We need a threshold under the control box, which draws out through an opening in the cart's side. Measure from the floor, the opening's middle and the side's outer face.

- Two upright hangers bound the opening, with faces 270 mm either side of the middle. They reach from 2 to 42 mm inside the outer face.
- The box stands on two flat rails, undersides 150 mm above the floor, centred 239 mm either side of the middle. Each takes an M8 screw from below, 30 mm inside the outer face.
- Two runners behind will be cut to meet the sill, level with the rails' undersides.
- The neighbouring skirts end 100 mm above the floor; stay above 90.

The drawn-out box presses down with 0.9 kN in all. Worse is a person standing on the middle while the box is out: 1 kN. Indoors, 40 a year.

A foot in the middle of a 540 mm span decides the section: 1 kN x 540 / 4 = 135 N m, taking the ends as free. The drawn-out box adds 0.45 kN x 31 mm = 14 N m through its rails, which makes 149 N m. A level 50 x 5 flat would see about 715 MPa. Adding a leg that hangs down makes it a 50 x 50 x 5 angle with 3.05 cm³. Loaded along one leg, an angle also bends sideways, and nothing holds its middle against that, so we count on about 2.4 cm³; the stress falls to about 62 MPa. S235 is ample and welds to the hangers.

The level leg is on top, at 150 mm, where the rails slide over it. The other leg hangs at the outer side and ends at 100 mm, in line with the skirts. The heel lies 5 mm inside the cart's outer face, so the two 9 mm holes come 25 mm from it, in the middle of the leg, 478 mm apart.

The angle is sawn to 540 mm. The holes are drilled after welding, so that they follow the frame as it really lies.

The part in CadQuery (millimetres):

```python
"""Sill.

The origin is on the heel, at the opening's middle: x runs into the cart, y down from the top face and z along the opening.
"""

import cadquery as cq

SIDES = (-1, 1)
WIDTH = 2000
OPENING = (-240, 300)  # for the control box, on the right
SILL = 50
SILL_T = 5
BOX_Y = sum(OPENING) / 2
RAIL_PITCH = 478
BOX_SCREW_X, RAIL_YS = 970, [BOX_Y + s * RAIL_PITCH / 2 for s in SIDES]


def angle_bar(leg, t, length):
    """An equal angle along z, its heel on the axis."""
    return (
        cq.Workplane("XY")
        .polyline([(0, 0), (leg, 0), (leg, t), (t, t), (t, leg), (0, leg)])
        .close()
        .extrude(length / 2, both=True)
    )


SILL_X = WIDTH / 2 - 5
SILL_HOLES = [(SILL_X - BOX_SCREW_X, BOX_Y - y) for y in RAIL_YS]

result = (
    angle_bar(SILL, SILL_T, OPENING[1] - OPENING[0])
    .copyWorkplane(cq.Workplane("XZ"))
    .pushPoints(SILL_HOLES)
    .hole(9)
)
```
